Weld spatter burns rubber, and one lip seal on the robot's elbow faces the arc. Give it a shield.

The seal is 90 mm across and lies 1 mm behind the housing's front face. That face is 124 mm square with 14 mm corner radii, and has M4 threads on a 106 mm square. A 70 mm shaft turns in the middle. The forearm's root, 69 mm in radius, turns with it just 3 mm in front of the face; further out there is 9 mm of room. The shield must touch neither. There is no load beyond the odd knock. Quantity: 150 a year.

With 3 mm between the housing and the turning forearm, only a flat sheet fits. It is laser-cut from 2 mm DC01 and powder-coated, which leaves 1 mm nominally free in front. Steel stands the spatter that the rubber can't.

The outline follows the housing's face, 124 mm square with the same corners. The middle hole is 72 mm, 1 mm clear of the shaft all round. It covers the seal's outer 9 mm and leaves only a narrow ring open.

The screws sit in the corners, 75 mm from the axis. An M4 button head there reaches in to 71 mm, so it passes outside the 69 mm root although it stands higher than the gap. Four plain 4.5 mm holes are all the sheet needs.

The model, in build123d:

```python
"""Seal cover. Keeps spatter off J4's lip seal."""

import math
from collections import namedtuple
from build123d import *

X, Y, Z, ORIGIN = Vector(1, 0, 0), Vector(0, 1, 0), Vector(0, 0, 1), Vector(0, 0, 0)
CUT = Mode.SUBTRACT
CLEARANCE = {2.5: 2.9, 3: 3.4, 4: 4.5, 5: 5.5, 6: 6.6, 8: 9, 10: 11, 12: 13.5, 16: 17.5}  # ISO 273 medium
SEAL_COVER = (124, 124, 14)
SEAL_COVER_T = 2
SEAL_COVER_PITCH = 106
SPINDLE_D = 70
Drilled = namedtuple("Drilled", "at out d depth tap tap_depth flat ream", defaults=(0, 0, False, False))


def facing(at, out, angle=0):
    """The plane through a point with that normal, turned about it by angle."""
    out = Vector(out).normalized()
    across = Y if abs(out.X) > 0.99 else (X - out * out.X).normalized()
    return Plane(Vector(at), x_dir=across.rotate(Axis(ORIGIN, out), angle), z_dir=out)


def toward(at, out, angle=0):
    return facing(at, out, angle).location


def grid(centre, out, w, h):
    """The corners of a rectangle, or the ends of a line if a side is 0."""
    plane = facing(centre, out)
    return [plane.from_local_coords(p) for p in sorted({(a * w / 2, b * h / 2) for a in (-1, 1) for b in (-1, 1)})]


def outline(corners):
    """A face from corners (x, y) or (x, y, radius)."""
    points, ends, edges = [Vector(*c[:2]) for c in corners], [], []
    for k, corner in enumerate(corners):
        here = points[k]
        back, on = (points[k - 1] - here).normalized(), (points[(k + 1) % len(points)] - here).normalized()
        radius, half = corner[2] if len(corner) > 2 else 0, math.radians(back.get_angle(on)) / 2
        middle = here + (back + on).normalized() * (radius / math.sin(half) - radius) if radius else None
        ends.append((here + back * (radius / math.tan(half)), middle, here + on * (radius / math.tan(half))))
    for k, (start, middle, end) in enumerate(ends):
        if (start - ends[k - 1][2]).length > 1e-6:
            edges.append(Edge.make_line(ends[k - 1][2], start))
        if middle is not None:
            edges.append(Edge.make_three_point_arc(start, middle, end))
    face = Face(Wire(edges))
    return face if face.normal_at().Z > 0 else -face


def panel(x0, x1, y0, y1, r=0):
    return outline([(x0, y0, r), (x1, y0, r), (x1, y1, r), (x0, y1, r)])


def centred(w, h, r=0, at=(0, 0)):
    return panel(at[0] - w / 2, at[0] + w / 2, at[1] - h / 2, at[1] + h / 2, r)


def rod(at, way, d, length, mode=Mode.ADD):
    extrude(Face(Wire.make_circle(d / 2, facing(at, way))), length, dir=Vector(way).normalized(), mode=mode)


def turned(profile, at=ORIGIN, way=Z, mode=Mode.ADD):
    """Revolves a profile (r, z) about a line."""
    revolve(toward(at, way) * (Plane.XZ * outline(profile)), Axis(Vector(at), way), mode=mode)


def plain(points, out, d, depth):
    """Flat-bottomed or through holes."""
    return [Drilled(Vector(p), out, d, depth, flat=True) for p in points]


def drill(holes):
    """Cuts holes; threads stand at their major diameter."""
    for wide in sorted({h.d for h in holes}, reverse=True):
        tools = []
        for h in (h for h in holes if h.d == wide):
            r, point = h.d / 2, 0 if h.flat else 0.3 * h.d
            mouth = [(h.tap / 2, 0), (h.tap / 2, -h.tap_depth), (r, -h.tap_depth)] if h.tap else [(r, 0)]
            tools.append(toward(h.at, h.out) * Solid.revolve(Plane.XZ * outline([(0, 0), *mouth, (r, -h.depth), (0, -h.depth - point)]), 360, Axis.Z))
        add(tools, mode=CUT)


def machine(pockets):
    for p in pockets:
        if p.fit:
            turned([(0, 0), (p.r, 0), (p.r, p.depth - p.lead_in), (p.r + p.lead_in, p.depth), (0, p.depth)], p.floor, p.out, CUT)
        elif p.w == p.h == 2 * p.r:
            rod(p.floor, p.out, p.w, p.depth, CUT)
        else:
            extrude(facing(p.floor, p.out, p.angle) * centred(p.w, p.h, p.r), p.depth, dir=p.out, mode=CUT)


def plate(sketch, t, holes=(), pockets=()):
    """A flat piece on z = 0."""
    with BuildPart() as part:
        extrude(sketch, t, dir=Z)
        machine(pockets)
        drill(holes)
    return part.part


holes = plain(grid(Z * SEAL_COVER_T, Z, SEAL_COVER_PITCH, SEAL_COVER_PITCH), Z, CLEARANCE[4], SEAL_COVER_T)

result = plate(centred(*SEAL_COVER), SEAL_COVER_T, holes + plain([Z * SEAL_COVER_T], Z, SPINDLE_D + 2, SEAL_COVER_T))
```
